A mobile robot watches for stairs with four infrared distance sensors under its chassis plate. This part holds and aims one of them. Datum: a point on the plate's underside, 115.2 mm above the floor; "ahead" is the beam's heading.

- Plate: two 3.4 mm holes, 9 mm ahead of the datum and 9 mm to each side. Nuts can be reached from above.
- Sensor: 26 × 12 × 5 mm, 3 g, with two M3 clearance holes 18 mm apart. The centre of its back lies 7.3 mm behind the datum and 13 mm below the plate.
- Beam: 55° from the plumb line, repeatable without adjustment.
- A castor's treads rise to 32 mm below the plate.
- Vibration, dust, floor cleaning. 800 a year.

The aim matters most: with the lens about 98 mm up, one degree moves the spot on the floor by 98 / cos² 55° × 0.0175 = 5 mm. A single bend sets that angle, and there is nothing to adjust or knock loose.

The bracket is laser-cut from 1.9 mm mild steel, bent by 55°, tumbled and zinc plated against damp. Steel also holds clinched M3 studs, two in the foot and two in the flange. They place the bracket in the plate and the sensor on the bracket, and nobody has to hold a screw head in the narrow space below.

The width of 28 covers the 26 mm sensor. The foot is 14 long and the flange 20.5, enough to back the sensor's full height. The flange ends 18 below the plate, well above the castor. The corners are rounded by 2.

The part in FreeCAD (millimetres):

```python
"""Cliff sensor bracket. Its foot lies under z = 0, and its flange aims the sensor down and toward -y. Clinched studs place the bracket and the sensor."""

import math
import FreeCAD as App
import Part
from FreeCAD import Vector

SHEET_T = 1.9  # sheet of brackets and ribs


def pair(x, y):
    return [(x, y), (-x, y)]


CLIFF_TILT = 55
CLIFF_BRACKET_W, CLIFF_FOOT, CLIFF_FLANGE, CLIFF_DOWN = 28, 14, 20.5, 14  # from the bend: both legs, and the sensor's middle
CLIFF_STUD_X = 9
CLIFF_FOOT_STUDS, CLIFF_SEAT_STUDS = pair(CLIFF_STUD_X, -9), pair(CLIFF_STUD_X, 0)


def holes(points, d):
    """Plain holes right through the sheet, along z."""
    return [Part.makeCylinder(d / 2, 3 * SHEET_T, Vector(x, y, -2 * SHEET_T)) for x, y in points]


CLIFF_SEAT = App.Placement(Vector(0, 0, -SHEET_T / 2), App.Rotation(Vector(1, 0, 0), 180 - CLIFF_TILT)) * App.Placement(
    Vector(0, -CLIFF_DOWN, SHEET_T / 2), App.Rotation()
)  # a cliff sensor's back on its bracket; z is the beam

middle, tilt = -SHEET_T / 2, math.radians(CLIFF_TILT)
x0 = -CLIFF_BRACKET_W / 2
inner, outer = SHEET_T, 2 * SHEET_T  # radii of the bend
bend = Vector(x0, -(inner + SHEET_T / 2) * math.tan(tilt / 2), -outer)  # centre of the bend


def on_bend(r, angle):
    return bend + Vector(0, r * math.sin(angle), r * math.cos(angle))


flange_end = Vector(x0, CLIFF_FLANGE * math.cos(tilt), middle - CLIFF_FLANGE * math.sin(tilt))
half_t = Vector(0, math.sin(tilt), math.cos(tilt)) * (SHEET_T / 2)
foot_top, foot_bottom = Vector(x0, -CLIFF_FOOT, 0), Vector(x0, -CLIFF_FOOT, -SHEET_T)

section = Part.Wire([
    Part.LineSegment(foot_top, on_bend(outer, 0)).toShape(),
    Part.Arc(on_bend(outer, 0), on_bend(outer, tilt / 2), on_bend(outer, tilt)).toShape(),
    Part.LineSegment(on_bend(outer, tilt), flange_end + half_t).toShape(),
    Part.LineSegment(flange_end + half_t, flange_end - half_t).toShape(),
    Part.LineSegment(flange_end - half_t, on_bend(inner, tilt)).toShape(),
    Part.Arc(on_bend(inner, tilt), on_bend(inner, tilt / 2), on_bend(inner, 0)).toShape(),
    Part.LineSegment(on_bend(inner, 0), foot_bottom).toShape(),
    Part.LineSegment(foot_bottom, foot_top).toShape(),
])
bracket = Part.Face(section).extrude(Vector(CLIFF_BRACKET_W, 0, 0))
bracket = bracket.makeFillet(2, [e for e in bracket.Edges if isinstance(e.Curve, Part.Line) and abs(e.Length - SHEET_T) < 0.01])
bracket = bracket.cut(holes(CLIFF_FOOT_STUDS, 3))
bracket = bracket.cut([h.transformed(CLIFF_SEAT.toMatrix()) for h in holes(CLIFF_SEAT_STUDS, 3)])

result = bracket
Part.show(result)
```
